- Where it sits: on the moving mast of a driverless forklift, behind a vertical steel web 12 mm thick.
- What it does: holds a plastic clamp that takes a hanging loop of three hoses and a cable up and down with the mast.
- Datum: the web's rear face, and the clamp's middle 53 mm behind it.
- Clamp: 38 mm thick, seated on a vertical face that runs fore and aft. Its two M6 x 50 screws lie level, 34 mm before and behind its middle.
- The web is free for 45 mm above and 100 mm below the clamp's middle.
- A fixed bulkhead stands 101 mm behind the web's face.
- Load: the lines weigh little; allow 500 N in any direction for a snagged hose.
- Need: 200 a year.

A snagged hose can pull any way, so the lug must be stiff sideways as well as downward, yet end short of the bulkhead. A flat plate welded edge-on to the web does this. It is laser-cut from 12 mm S355.

The thickness comes from the screws: 50 mm less 38 mm of clamp leaves 12 mm, and the two M6 holes are tapped right through to use all of it.

The plate is 70 mm high at the weld and tapers to 36 mm at its free end, because the bending grows toward the web. It reaches 95 mm back, 8 mm past the rear screw, and leaves 6 mm to the bulkhead. The worst pull is sideways: 500 N × 53 mm / (70 × 12² / 6) = 16 MPa at the weld. The two free corners have an 8 mm radius.

The part in build123d (millimetres):

```python
"""Clamp lug."""

import math
from functools import cache
from build123d import *

MAST_STROKE = 1490
TIE_WEB_X = 1611
HOSES = {6: (12, 50), 8: (14, 55), 10: (16, 65)}  # SAE 100R17, 210 bar, by nominal bore: outside diameter and least bend radius
CLAMP_LINE_H = 22
LOOP_SCREW = 34
LOOP_R = 80
LOOP_Z = 250
LOOP_SPARE = 50
RISER_Y = 300
BRACKET_T = 12
FIXED_CLAMP_AT = (1543, RISER_Y - 2 * HOSES[10][1] + CLAMP_LINE_H, LOOP_Z + MAST_STROKE / 2 + LOOP_SPARE)
LOOP_CLAMP_AT = (1558, FIXED_CLAMP_AT[1] - 2 * (CLAMP_LINE_H + LOOP_R), 380)
SIDES = (-1, 1)
CUT = Mode.SUBTRACT


def outline(*corners):
    """A closed outline; a third number rounds that corner."""
    spots, ends = [Vector(c[0], c[1]) for c in corners], []
    for k, c in enumerate(corners):
        here = spots[k]
        back, on = (spots[k - 1] - here).normalized(), (spots[(k + 1) % len(spots)] - here).normalized()
        if len(c) > 2 and c[2]:
            half = math.acos(back.dot(on)) / 2
            leg = c[2] / math.tan(half)
            ends.append((here + back * leg, here + (back + on).normalized() * (c[2] / math.sin(half) - c[2]), here + on * leg))
        else:
            ends.append((here,))
    edges = []
    for this, following in zip(ends, ends[1:] + ends[:1]):
        if len(this) == 3:
            edges.append(Edge.make_three_point_arc(*this))
        if (this[-1] - following[0]).length > 1e-6:
            edges.append(Edge.make_line(this[-1], following[0]))
    face = Face(Wire(edges))
    return face if face.normal_at().Z > 0 else -face


def holes(d, spots):
    """Round holes in the sketch that is open."""
    with Locations(*spots):
        Circle(d / 2, mode=CUT)


@cache
def make_clamp_lug():
    """Carries the clamp that takes the hose loop up with the inner mast.

    The origin is the clamp's middle on its seat. x runs forward to the web's rear face at 53, y points up, and the plate's thickness runs along z, away from the clamp.
    """
    web = TIE_WEB_X - LOOP_CLAMP_AT[0]
    with BuildPart() as lug:
        with BuildSketch():
            add(outline((-LOOP_SCREW - 8, -18, 8), (web, -35), (web, 35), (-LOOP_SCREW - 8, 18, 8)))
            holes(6, [(s * LOOP_SCREW, 0) for s in SIDES])
        extrude(amount=BRACKET_T)
    return lug.part


result = make_clamp_lug()
```
